Our robot mower tows a small garden trailer, and this part is where the trailer's 12 mm pin drops in. Measure X forward from midway between the track axles and Z from the ground.

The pin stands upright on the centre line at X -348, and the pull acts at Z 70. The part joins the chassis's rear wall, a 3 mm steel sheet whose outer face is at X -296 and which is flat from Z 64 upward. A plastic cover hangs behind that wall as far as X -333, with its lower edge at about Z 110; stay below it.

The trailer pulls straight back with 600 N on a slope and jerks with 2,000 N. It works in wet grass and mud. Quantity: 4,000 a year.

The pull is nearly in line with a flat tongue, so a simple angle is enough: 4 mm S355, 70 mm wide, laser-cut, folded once, welded to the rear wall and powder-coated with it.

The tongue's middle lies at Z 70, and the upright leg is flat from Z 76 to 102, under the cover. The 2,000 N therefore acts 6 mm below the flat leg: 12 N m on 70 x 4² / 6 = 187 mm3 is 64 MPa, provided that both edges of the leg are welded to the wall.

The pin's hole is 13 mm, with 9.5 mm of steel behind it. Tearing out would shear 2 x 9.5 x 4 = 76 mm2, at 26 MPa. The hole's front edge clears the cover by 8.5 mm, so the pin drops in freely. The tongue's rear corners are rounded to 16 mm.

The part in CadQuery (millimetres):

```python
"""Hitch."""

import cadquery as cq

PLATE = 4
TUB_REAR = -296
HITCH_PIN, HITCH_Z = -348, 70  # the pin drops in behind the plastic cover

x, z, end = TUB_REAR - PLATE / 2, HITCH_Z, HITCH_PIN - 16
t, r = PLATE / 2, PLATE  # half the sheet, inner radius of the bend

result = (
    cq.Workplane("XZ")
    .moveTo(x + t, 102)
    .lineTo(x + t, z + t + r)
    .tangentArcPoint((x - t - r, z - t), relative=False)
    .lineTo(end, z - t)
    .lineTo(end, z + t)
    .lineTo(x - t - r, z + t)
    .tangentArcPoint((x - t, z + t + r), relative=False)
    .lineTo(x - t, 102)
    .close()
    .extrude(35, both=True)
    .edges("|Z and <X")
    .fillet(16)
    .faces("<Z")
    .workplane(origin=(HITCH_PIN, 0, 0))
    .hole(13)
)
```
